- An electrician screws this to a house wall, then hangs a charger on it. Outdoors; 20,000 a year.
- Datum: the wall, and a point on it midway between the charger's sides. Sizes in mm.
- The charger's flat back hangs 18 from the wall. Four shoulder screws stand out of it at 50 to each side, 50 below and 38 above the datum: shoulder 5.5 across and 3 long, head 8.5 across and 2.4 high.
- The charger is offered up and lowered into place.
- A locking screw, M4 with an 8 long shoulder, comes down from above, 11 from the wall. Its shoulder must rest 66.75 above the datum.
- Load: 70 N of weight and a 200 N pull on the cable, both down, about 60 out from the wall.
- Four wall screws, 4.8 across.
- Room: hidden behind the charger, which is 210 wide. A cover on the charger's back comes up to 62 below the datum as it is offered up.

The screw heads need space behind whatever holds them, so the plate is a hat: a web on the wall and two wings 17.8 mm out, which leaves 0.2 mm to the charger's back. I stamp it from 2.5 mm galvanised steel. That thickness runs on the 3 mm shoulders with 0.5 mm of play in all.

Keyholes open 10 mm wide at the top for the heads and narrow to 6 mm, and the charger drops 12 mm into them. A tab folded from the web's upper edge is tapped M4 for the locking screw.

The load tips the charger forward by about 11 Nm. Over 88 mm between the screw rows, that pulls each upper screw with 64 N. The wing carries it 16 mm from its leg: even if only 20 mm of its length helped, 64 x 16 / 20.8 is 49 MPa, low for this steel.

At the wall the load tips by 16 Nm. The upper wall screws stand 105 mm above the plate's lower edge, so each is pulled with about 77 N. All bends have an inner radius of one thickness.

The model, in FreeCAD:

```python
"""Wall plate. The origin is the datum; x points up and z out from the wall.

The heights in STUDS count from 202 below the datum.
"""

import math
import FreeCAD as App
import Part
from FreeCAD import Vector

DEPTH = 72
HEIGHT = 301.5
MITRE = 20
FALL = math.tan(math.radians(MITRE))
PAD_X = 50
STUDS = [(s * PAD_X, z) for s in (1, -1) for z in (152, 240)]
LOCK = (0, 79)
LOCK_L = 8
TAB_W = 20
TAB_L = 17.5
PLATE_Z, PLATE_H, PLATE_W, PLATE_WEB, PLATE_T, WALL_Y = 202, 120, 126, 68, 2.5, 90
PLATE_RISE, WALL_HOLE, WALL_HOLES = WALL_Y - DEPTH - 0.2, 5.5, [(u, v) for u in (-45, 45) for v in (-18, 18)]


def bent_sheet(outline, direction, inner, outer):
    """Extrude a sharp-cornered outline and round the inside and outside of its bends."""
    sheet = Part.Face(Part.makePolygon(outline + outline[:1])).extrude(direction)
    for corners, radius in ((inner, PLATE_T), (outer, 2 * PLATE_T)):
        middles = [c + direction * 0.5 for c in corners]
        edges = [e for e in sheet.Edges if any((e.CenterOfMass - m).Length < 1e-4 for m in middles)]
        sheet = sheet.makeFillet(radius, edges)
    return sheet


def keyhole():
    """For a DIN 923 M4 shoulder screw that rests at the origin and comes in from +x."""
    start = 6.25 - 12 / 2
    neck = 12 - math.sqrt(5**2 - 3**2)  # where the slot meets the round opening
    a, b = Vector(start, 3, 0), Vector(neck, 3, 0)
    c, d = Vector(neck, -3, 0), Vector(start, -3, 0)
    edges = [
        Part.LineSegment(a, b).toShape(),
        Part.Arc(b, Vector(12 + 5, 0, 0), c).toShape(),
        Part.LineSegment(c, d).toShape(),
        Part.Arc(d, Vector(start - 3, 0, 0), a).toShape(),
    ]
    return Part.Face(Part.Wire(edges))


def tab_corner():
    """Where the middle of the locking tab leaves the wall."""
    return HEIGHT - LOCK[1] * FALL - LOCK_L / 2 - PLATE_Z - PLATE_T / 2


# Plate with a raised flange on each side
web_in, web_out = (PLATE_WEB - PLATE_T) / 2, (PLATE_WEB + PLATE_T) / 2
half = [
    (web_out, 0),
    (web_out, PLATE_RISE - PLATE_T),
    (PLATE_W / 2, PLATE_RISE - PLATE_T),
    (PLATE_W / 2, PLATE_RISE),
    (web_in, PLATE_RISE),
    (web_in, PLATE_T),
]
right = [Vector(-PLATE_H / 2, y, z) for y, z in half]
left = [Vector(-PLATE_H / 2, -y, z) for y, z in half]
plate = bent_sheet(
    right + left[::-1],
    Vector(PLATE_H, 0, 0),
    inner=[right[1], right[5], left[1], left[5]],
    outer=[right[0], right[4], left[0], left[4]],
)

# Locking tab
tab_in, tab_out = tab_corner() - PLATE_T / 2, tab_corner() + PLATE_T / 2
profile = [
    Vector(x, -TAB_W / 2, z)
    for x, z in (
        (PLATE_H / 2, 0),
        (tab_out, 0),
        (tab_out, TAB_L),
        (tab_in, TAB_L),
        (tab_in, PLATE_T),
        (PLATE_H / 2, PLATE_T),
    )
]
tab = bent_sheet(profile, Vector(0, TAB_W, 0), inner=[profile[4]], outer=[profile[1]])
plate = plate.fuse(tab).removeSplitter()

# Holes
holes = [Part.makeCylinder(4 / 2, 20, Vector(PLATE_H / 2, 0, WALL_Y - LOCK[1]), Vector(1, 0, 0))]  # M4
slot = keyhole().extrude(Vector(0, 0, PLATE_RISE))
holes += [slot.translated(Vector(z - PLATE_Z, x, 0)) for x, z in STUDS]
holes += [Part.makeCylinder(WALL_HOLE / 2, PLATE_RISE, Vector(u, v, 0)) for u, v in WALL_HOLES]
for hole in holes:
    plate = plate.cut(hole)

result = plate.removeSplitter()
Part.show(result)
```
